The replaceable seal of a round suction pad that lifts steel sheet, oily and gritty, at 5 to 40 °C. Heights count from the underside of the pad's metal disc.

- The disc's rim is 184 mm across and 7 mm thick. Above it the disc narrows to 162 mm for 4 mm.
- Air is drawn through a port in the disc, 62 mm off centre. The seal may be fitted at any angle.
- At -60 kPa the pad must hold twice its load of 1,120 N.
- Neighbouring pads come as close as 253 mm between centres.
- A spring presses the pad down with 19 to 164 N.
- Thin sheet must not be drawn into the pad.
- Worn seals are changed by hand, without tools or glue.
- 360 a year, plus spares.

Nitrile rubber stands the oil, and lip, sole and rim groove have to be one piece, so it is moulded. The lip is 250 mm across. Counted at 240 mm it holds 2.7 kN at -60 kPa, 2.4 times the load.

The lip reaches 17 mm below the disc and touches first. A ring, 168 to 190 mm across, stands 7 mm higher and then bears on the sheet. Two round ribs at the same height support thin sheet further in. Six radial channels lead the vacuum through ribs and ring to the lip.

A groove on top of the sole follows the port's circle and feeds six 8 mm holes, so any angle works.

To fit it, the 162 mm opening stretches by a seventh over the rim. The seat is 3 mm smaller than the disc, so it grips, and a 1.4 mm bead seals on the rim's upper face.

The part in CadQuery (millimetres):

```python
"""Pad seal. Its lip stands on z = 0, and the disc's underside, from which the brief counts heights, lies at z = 17; z points up."""

import cadquery as cq

DISC_D = 184
DISC_FACE_D = 162
DISC_UNDER = 17
DISC_RIM = 24
DISC_TOP = 28
PAD_PORT_R = 62
PAD_D, COLLAR_D, COLLAR_TOP, SKIRT_ROOT, LIP_H = 250, 204, 29, 16, 3
REST_OD, REST_ID, REST_Z = 190, 168, 7  # the ring that bears on the sheet
SOLE_Z, RIBS, RIB_W = 11, (15, 45), 6  # ribs on the rubber sole keep a thin sheet flat
SOLE_PORT, SOLE_GROOVE_W, SOLE_GROOVE_H = 8, 12, 2  # a groove round the port's circle joins the sole's holes to it at any angle
SEAL_STRETCH, SEAL_BEAD = 3, 1.4  # the seal is pulled over the disc's rim, so that it can be changed by hand; load and vacuum press its bead onto the rim
CHANNELS, CHANNEL_W, CHANNEL_H = 6, 5, 2.5  # they lead the vacuum through ribs and ring to the lip

collar, lip, disc, face = COLLAR_D / 2, PAD_D / 2, (DISC_D - SEAL_STRETCH) / 2, DISC_FACE_D / 2
ribs = [(r + x, z) for r in RIBS for x, z in ((-RIB_W / 2 - 1, SOLE_Z), (-RIB_W / 2, REST_Z), (RIB_W / 2, REST_Z), (RIB_W / 2 + 1, SOLE_Z))]
bead = [(face + 4, DISC_RIM), (face + 5, DISC_RIM - SEAL_BEAD), (face + 7, DISC_RIM - SEAL_BEAD), (face + 8, DISC_RIM)]
section = (
    cq.Sketch()
    .polygon([
        (face, DISC_RIM), *bead, (disc, DISC_RIM), (disc, DISC_UNDER), (0, DISC_UNDER), (0, SOLE_Z), *ribs,
        (REST_ID / 2 - 1, SOLE_Z), (REST_ID / 2, REST_Z), (REST_OD / 2, REST_Z), (collar - 2, REST_Z + 3),
        (lip - 10, LIP_H + 1), (lip - 3, 0), (lip, 0), (lip - 0.2, LIP_H), (lip - 9, LIP_H + 6),
        (collar + 0.5, SKIRT_ROOT), (collar, COLLAR_TOP), (face + 2, COLLAR_TOP), (face, DISC_TOP), (face, DISC_RIM),
    ])
    .vertices(cq.selectors.BoxSelector((collar - 0.1, -1, -1), (collar + 1, COLLAR_TOP + 1, 1)))
    .fillet(3)
    .reset()
    .vertices(cq.selectors.BoxSelector((lip - 10.1, -1, -1), (lip - 8.9, COLLAR_TOP + 1, 1)))
    .fillet(15)
    .reset()
)
seal = cq.Workplane("XZ").placeSketch(section).revolve(360, (0, 0, 0), (0, 1, 0))

channels = (
    cq.Workplane("XY", origin=(0, 0, REST_Z))
    .polarArray(RIB_W, 0, 360, CHANNELS)
    .rect(collar - RIB_W, CHANNEL_W, centered=(False, True))
    .extrude(CHANNEL_H)
)
groove = (
    cq.Workplane("XY", origin=(0, 0, DISC_UNDER))
    .circle(PAD_PORT_R + SOLE_GROOVE_W / 2)
    .circle(PAD_PORT_R - SOLE_GROOVE_W / 2)
    .extrude(-SOLE_GROOVE_H)
)
ports = (
    cq.Workplane("XY")
    .polarArray(PAD_PORT_R, 0, 360, CHANNELS)
    .circle(SOLE_PORT / 2)
    .extrude(DISC_UNDER)
)

result = seal.cut(channels).cut(groove).cut(ports)
```
